This lid closes the oil tank in a crane's grab and carries the whole hydraulic unit. Datum: the grab's axis; angles count from one reference line.

- Seat: a ring with a 640 mm bore and twelve M12 threads on radius 343 mm, from 15° on. A 3 mm rubber gasket of the same bore lies between ring and lid. The tube round it has a 743 mm bore.
- Motor and pump, 207 kg: a 247 mm spigot on the axis, four M12 on radius 197 mm, from 45° on.
- Valve block: centred on radius 270 mm at 90°, M12 at 125 mm to each side; a 28 mm hose comes up under it.
- Return filter: radius 270 mm at 150°, an 80 mm bowl, M12 at 68 mm to each side.
- Oil sensor: M20, radius 270 mm at 300°.
- An earth lead needs a bare M8 point.
- No screw may let oil out, though the grab is dropped on refuse all day. 12 a year.

Everything mounts from above on one flat disc, so the unit can be built on the bench and lowered in whole. The disc is plasma-cut from 32 mm S355, then drilled and tapped.

Its diameter of 730 mm covers the seat and leaves 6 mm to the tube all round. The centre hole is 250 mm for the 247 mm spigot. The filter's hole is 84 mm, and the hose gets 56 mm, wide enough for its fitting.

The thickness follows from the threads. All M12 holes for pump, valve and filter are blind, 17 mm deep, with core holes to 22 mm. Over 9 mm of plate stay closed below them, so no screw needs sealing. The earth point, M8 and 12 mm deep, is at 240°, where the plate is free. Only the sensor's M20 thread goes through. The sensor's parallel thread, 14 mm long, doesn't seal it, so a bonded sealing ring for M20 must go under the sensor's collar, on bare plate, before the tank is filled. The same thickness keeps the lid stiff under 207 kg when the grab drops.

The part in build123d (millimetres):

```python
"""Tank lid."""

import math
from collections import namedtuple
from itertools import groupby
from build123d import *

RIGHT = Vector(1, 0, 0)
UP = Vector(0, 0, 1)
DOWN = -UP
SIDES = (-1, 1)
ON_BASE = (Align.CENTER, Align.CENTER, Align.MIN)
Bore = namedtuple("Bore", "at along d depth tapped blind reamed", defaults=(False, False, False))


def sin(angle):
    return math.sin(math.radians(angle))


def cos(angle):
    return math.cos(math.radians(angle))


def tan(angle):
    return math.tan(math.radians(angle))


def polar(radius, angle, about=(0, 0)):
    return Vector(*about) + Vector(radius * cos(angle), radius * sin(angle))


def bores(points, d, thick, tapped=False):
    """Holes down through a plate that lies on z = 0."""
    return [Bore((x, y, thick), DOWN, d, thick, tapped) for x, y, *_ in points]


def blind_taps(points, d, face, depth):
    return [Bore((x, y, face), DOWN, d, depth, True, True) for x, y, *_ in points]


T32 = 31.75
PITCH = {3: 0.5, 6: 1, 8: 1.25, 10: 1.5, 12: 1.75, 16: 2, 20: 2.5, 22: 1.5, 24: 3, 45: 4.5}
CLEAR = {3: 3.2, 6: 6.6, 8: 9, 10: 11, 12: 13.5, 16: 17.5, 20: 22, 24: 26}
FILTER_ANGLE = 150
HOSE_D = 28
TANK_LID_D = 730
TANK_BOLTS, PUMP_BOLTS = [polar(343, a) for a in range(15, 360, 30)], [polar(197, a) for a in range(45, 360, 90)]
PUMP_HOLE_D = 250
FILTER_D = 80
FILTER_AT = polar(270, FILTER_ANGLE)
SENSOR_AT = polar(270, 300)
VALVE_AT = polar(270, 90)
VALVE_BOLTS, FILTER_BOLTS = [VALVE_AT + RIGHT * 125 * s for s in SIDES], [polar(68 * s, FILTER_ANGLE + 90, FILTER_AT) for s in SIDES]
TANK_EARTH = blind_taps([polar(270, 240)], 8, T32, 12)
TANK_LID_HOLES = bores(TANK_BOLTS, CLEAR[12], T32)
TANK_LID_TAPS = [*blind_taps([*PUMP_BOLTS, *VALVE_BOLTS, *FILTER_BOLTS], 12, T32, 17), *TANK_EARTH, *bores([SENSOR_AT], 20, T32, True)]


def drill(holes):
    """Threads stand at their major diameter; a blind one has three pitches of core hole under it. A blind reamed hole ends in the drill's cone."""
    for (d, depth, threaded, blind, reamed), alike in groupby(holes, lambda hole: hole[2:]):
        with Locations(*(Plane(Vector(hole.at), z_dir=hole.along) for hole in alike)):
            Cylinder(d / 2, depth, align=ON_BASE, mode=Mode.SUBTRACT)
            if threaded and blind:
                Cylinder((d - PITCH[d]) / 2, depth + 3 * PITCH[d], align=ON_BASE, mode=Mode.SUBTRACT)
            if reamed and blind:
                with Locations((0, 0, depth)):
                    Cone(d / 2, 0, d / 2 / tan(59), align=ON_BASE, mode=Mode.SUBTRACT)


d = TANK_LID_D
bore = PUMP_HOLE_D
thick = T32
holes = [*TANK_LID_HOLES, *bores([FILTER_AT], FILTER_D + 4, T32), *bores([VALVE_AT], 2 * HOSE_D, T32), *TANK_LID_TAPS]

with BuildPart() as part:
    with BuildSketch():
        Circle(d / 2)
        if bore:
            Circle(bore / 2, mode=Mode.SUBTRACT)
    extrude(amount=thick)
    drill(holes)

result = part.part
```
